A track sprocket is drawn onto a tapered shaft by a single M12 cap screw, tightened to 100 N m, which pulls with about 42 kN. We need the piece between the screw's 18 mm head and the sprocket's hub. The hub's end face is 56 mm across, its bore opens at 26.4 mm, and a keyway reaches 17.3 mm from the axis. The shaft's end lies 2 mm below that face and must not be touched. The screw is 30 mm long and should keep at least 18 mm in the shaft's thread. The spot is exposed to mud and stones. Make 100 a year.

The screw pulls at a radius of about 8 mm and the hub supports at about 14, so this washer is bent like a small plate over the bore. Across a diameter that makes 42 kN / 3.14 x 6 mm = 80 N m. At 8 mm thick the section sees about 220 MPa. At 6 mm it would be near 390, above the yield of normalised C45. So I take 8 mm, which still leaves 20 mm of screw in the thread.

The screw head presses with some 470 MPa on the ring round the 13.5 mm hole. That is close to the limit for mild steel and is why I use C45.

The outside is 48 mm. It reaches well past the keyway and stays inside the hub's face. The washer is turned and parted from bar, flat on both sides with 0.5 mm chamfers, so it can't be fitted the wrong way round. Zinc plating keeps the rust off.

CAD program (CadQuery, mm):

```python
"""End washer."""

import cadquery as cq

WASHER_D, WASHER_T = 48, 8
CLEAR = {3: 3.4, 4: 4.5, 5: 5.5, 6: 6.6, 8: 9, 10: 11, 12: 13.5}

bore = CLEAR[12]
outside = WASHER_D
length = WASHER_T
edge = 0.5

result = (
    cq.Workplane("XY")
    .circle(outside / 2)
    .circle(bore / 2)
    .extrude(length)
    .faces("<Z or >Z")
    .edges()
    .chamfer(edge)
)
```
